Where a robot's cables enter and leave a moving energy chain, a stacked clamp takes their pull. This part is the clamp's foot, and carries the lowest layer.

Datum: the middle of the seat; x across the cables, z up from the seat.
- Seat: flat cast iron with two M4 threads at x = ±18.5. The clamp's long screws pass right through the stack.
- Two power cables, 12 mm, with soft sheaths, their axes at x = ±6.5 and z = 15. They must be gripped without being cut, and laid in from above with their plugs on.
- The next layer of the clamp, 46 mm wide, lies on top at z = 15 and holds the cables' upper halves.
- The chain's end bracket comes within 8.4 mm of the screw line on one side.
- Oil mist, continual flexing just outside the clamp.
- One at either end of the chain: 600 a year.

The foot ends at the height of the cable axes, so each cable lies in an open half-round and drops in with its plug on. The grooves are 11.2 mm wide for 12 mm cables; with the layer above they squeeze each sheath by 0.8 mm. Over the last 3 mm at either end they widen to 12, so that a flexing cable doesn't bend over an edge.

The block is 46 wide, like the layer above, and 15 high. It is 16 mm long, 8 to either side of the screws, because the chain's bracket leaves only 8.4.

Between the grooves stands a rib of 1.8 mm, which thins to 1 mm at either end where they widen, and 4 mm remain between each groove and its 4.5 mm screw hole. Sintered PA12 makes such a shape without a tool, which suits 600 a year, and it stands oil.

CAD program (CadQuery, mm):

```python
"""Harness comb: the foot of the clamp at either end of the energy chain, which runs round the robot's swivel axis from its base to its turntable."""

import cadquery as cq

CLEARANCE = {3: 3.4, 4: 4.5, 5: 5.5, 6: 6.6, 8: 9, 10: 11, 12: 13.5, 16: 18}
SQUEEZE = 0.8  # off a cable's diameter, in the eye of a clamp or grommet
POWER_TRUNK = 12
SIGNAL_TRUNK = 9
AIR_TUBE = 8
CHAIN_SIZE = (40, 35)
TRAY_THICK = 3
CHAIN_LIFT = TRAY_THICK + CHAIN_SIZE[1] / 2
CHAIN_LANES = {  # from the chain's middle: away from the swivel axis, and toward the outside of the bend; diameter
    "deck power": (-6.5, 5.5, POWER_TRUNK), "arm power": (6.5, 5.5, POWER_TRUNK), "deck signals": (-9.5, -6, SIGNAL_TRUNK), "air": (0, -6, AIR_TUBE), "arm signals": (9.5, -6, SIGNAL_TRUNK)}
COMB_SIZE, COMB_SCREWS = (46, 16, 37), 37


def clamp_bar(size, low, high, eyes, screws):
    """One layer of a clamp. eyes: x, z and diameter of each cable; they squeeze its sheath, and open toward both ends."""
    width, length, _ = size
    spots, clearance = screws
    bar = (
        cq.Workplane("XY", origin=(0, 0, low))
        .box(width, length, high - low, centered=(True, True, False))
        .edges("|Z").fillet(1)
        .faces(">Z").workplane(origin=(0, 0, high))
        .pushPoints(spots).hole(clearance)
    )
    for x, z, d in eyes:
        r, end = (d - SQUEEZE) / 2, length / 2
        eye = (
            cq.Workplane("XY", origin=(x, 0, z))
            .polyline([(0, -end), (d / 2, -end), (r, 3 - end), (r, end - 3), (d / 2, end), (0, end)])
            .close()
            .revolve(360, (0, 0, 0), (0, 1, 0))
        )
        bar = bar.cut(eye)
    return bar


COMB_EYES = [(u, CHAIN_LIFT - v, d) for u, v, d in CHAIN_LANES.values()]
COMB_LEVELS = sorted({0, *(z for _, z, _ in COMB_EYES), COMB_SIZE[2]})
layer = 0

result = clamp_bar(COMB_SIZE, *COMB_LEVELS[layer:layer + 2], COMB_EYES, ([(side * COMB_SCREWS / 2, 0) for side in (-1, 1)], CLEARANCE[4]))
```
